- 4 a year, for a small indoor robot with a steered axle.
- The part sits on a servo's horn and moves a link that turns a wheel's knuckle.
- The knuckle's arm is 26 mm long. Knuckle and horn must turn by the same angle, 35° each way.
- Horn, with its axis as datum: 22 mm across, four M2 threads 4.5 mm deep on a circle of 16 mm, one of them on the line toward the link.
- Link end: a ball 6 mm wide with a 3 mm bore, its middle 6 mm from the horn's face. An M3 screw through the ball comes from the far side.
- The servo's case begins 3 mm behind the horn's face.
- The servo stalls at 2.8 N m.

Equal angles mean equal arms, so the link's hole lies 26 mm from the horn's axis. The ball's near face is 3 mm from the horn, and a flat 3 mm plate fills that gap exactly. It can therefore be laser-cut from 6061-T6, with the holes drilled and the last one tapped.

At stall the link pulls with 2.8 / 0.026 = 108 N. The arm is 10 mm wide and leaves the round head about 11.5 mm from the axis. There the bending stress is 108 x 14.5 / 50 = 31 MPa, so thickness is set by the gap and not by strength.

The head has a radius of 12.5 mm, which leaves 3.3 mm of metal outside the four 2.4 mm screw holes. The M3 thread goes straight into the plate with six turns. A nut behind it would take up the 3 mm to the servo's case.

CAD program (CadQuery, mm):

```python
"""Steering lever."""

import cadquery as cq

CLEAR = {2: 2.4, 2.5: 2.9, 3: 3.4, 4: 4.5}  # clearance holes, ISO 273
ARM_L = 26
ROD_T = 3
HORN_HOLES = [(8, 0), (0, 8), (-8, 0), (0, -8)]

lever = (
    cq.Workplane("XY")
    .circle(12.5)
    .extrude(ROD_T)
    .moveTo(0, -ARM_L / 2)
    .slot2D(ARM_L + 10, 10, 90)
    .extrude(ROD_T)
    .faces(">Z")
    .workplane(origin=(0, 0, ROD_T))
    .pushPoints(HORN_HOLES)
    .hole(CLEAR[2])
    .pushPoints([(0, -ARM_L)])
    .hole(3)
)

result = lever
```
